Closing springs shut a circuit breaker through a cam, a rocker and a pair of links. The links push an arm on the main shaft; this is that arm.

Seen from the right, breaker open, angles anticlockwise from straight back:
- Shaft: serrated, 28 mm outside, module 1, 26 teeth, 25° pressure angle; one tooth points straight back.
- Sleeves of 32 on the shaft leave a gap of 12 for the arm and hold it sideways.
- Link pin: 10 mm, 32 from the shaft's axis, at 146°. The two links stand 17 apart, centred on the gap.
- Swing: 56° anticlockwise.
- Load: the poles resist most as their contacts touch, about 3 x 115 N m x 0.25 = 86 N m at the shaft. The links then push square to the arm.
- 10,000 closings; 1,200 arms a year.

The arm turns the links' push into torque, and it must not slip or work loose on the shaft. It is a flat lever of C45, 12 mm thick to fill the gap between the sleeves. That leaves 2.5 mm to the link on each side.

At 32 mm the push is 86 / 0.032 = 2.7 kN. On the pin that is 2,700 N / (10 x 12 mm) = 23 MPa. The hub is 42 across and the eye 22, joined by straight tangents. Just outside the hub the arm is still 30 wide, and bends with 2,700 N x 11 mm / 1,800 mm³ = 17 MPa.

The hub has a serration that matches the shaft. Its 26 teeth share 86 / 0.013 = 6.6 kN over about 2 mm of depth, or 11 MPa, so they need no hardening. The outline is laser cut. Eye and pilot hole are reamed in one jig, which fixes their distance, and the teeth are broached with a peg in the eye, which sets their angle to the arm.

CAD program (FreeCAD, mm):

```python
"""Drive arm."""

import math

import FreeCAD as App
import Part
from FreeCAD import Vector

ORIGIN = Vector(0, 0, 0)


def polar(radius, angle):
    angle = math.radians(angle)
    return Vector(radius * math.cos(angle), radius * math.sin(angle), 0)


def heading(way):
    return math.degrees(math.atan2(way.y, way.x))


PLAY = 0.05  # comes off the shaft and the link pin; here it goes on to the serration's outer radius
MAIN = Vector(130, 130, 0)
SPLINE_MODULE = 1
SPLINE_TEETH = 26
SPLINE_ANGLE = 25
SPLINE_D = 28
SPLINE_BORE = 24
EYE_R = 11
PIN_D = 10
CAM_T = 12
DRIVE_ARM = 32
DRIVE_ANGLE = 146
DRIVE_PIN = MAIN + polar(DRIVE_ARM, DRIVE_ANGLE)


def outline(*circles):
    """A face bounded by tangents round circles (centre, radius), anticlockwise; a negative radius is a hollow corner."""
    pairs = list(zip(circles, circles[1:] + circles[:1]))
    normals = [heading(b - a) - math.degrees(math.acos((ra - rb) / (b - a).Length)) for (a, ra), (b, rb) in pairs]
    edges = []
    for k, ((a, ra), (b, rb)) in enumerate(pairs):
        start, end = normals[k - 1], normals[k]
        if ra:
            half = (end - start) % 360 / 2 if ra > 0 else -((start - end) % 360) / 2
            edges.append(Part.Arc(a + polar(ra, start), a + polar(ra, start + half), a + polar(ra, end)).toShape())
        edges.append(Part.LineSegment(a + polar(ra, end), b + polar(rb, end)).toShape())
    return Part.Face(Part.Wire(edges))


def plate(face, thickness, holes=()):
    """A flat piece with round holes (centre, diameter)."""
    piece = face.extrude(Vector(0, 0, thickness))
    for centre, diameter in holes:
        piece = piece.cut(Part.makeCylinder(diameter / 2, thickness, centre))
    return piece


def toothed(module, teeth, pressure, root, tip, backlash=0, first=0):
    """The section of involute teeth between two radii; first is the direction of a tooth."""
    pitch_r, pressure, step = module * teeth / 2, math.radians(pressure), 360 / teeth

    def flank(r, middle, side):
        roll = math.acos(min(pitch_r * math.cos(pressure) / r, 1))
        half = (math.pi * module / 2 - backlash) / (2 * pitch_r) + math.tan(pressure) - pressure - math.tan(roll) + roll
        return polar(r, middle + side * math.degrees(half))

    edges = []
    for middle in (first + k * step for k in range(teeth)):
        rising = [flank(r, middle, -1) for r in (root, pitch_r, tip)]
        falling = [flank(r, middle, 1) for r in (tip, pitch_r, root)]
        edges += [
            Part.Arc(*rising).toShape(),
            Part.LineSegment(rising[-1], falling[0]).toShape(),
            Part.Arc(*falling).toShape(),
            Part.LineSegment(falling[-1], flank(root, middle + step, -1)).toShape(),
        ]
    return Part.Face(Part.Wire(edges))


def spline_hole():
    return toothed(SPLINE_MODULE, SPLINE_TEETH, SPLINE_ANGLE, SPLINE_BORE / 2, SPLINE_D / 2 + PLAY)


face = outline((ORIGIN, 21), (DRIVE_PIN - MAIN, EYE_R))
thickness = CAM_T
holes = [(DRIVE_PIN - MAIN, PIN_D)]

piece = plate(face, thickness, holes)
piece = piece.cut(spline_hole().extrude(Vector(0, 0, thickness)))

result = piece
Part.show(result)
```
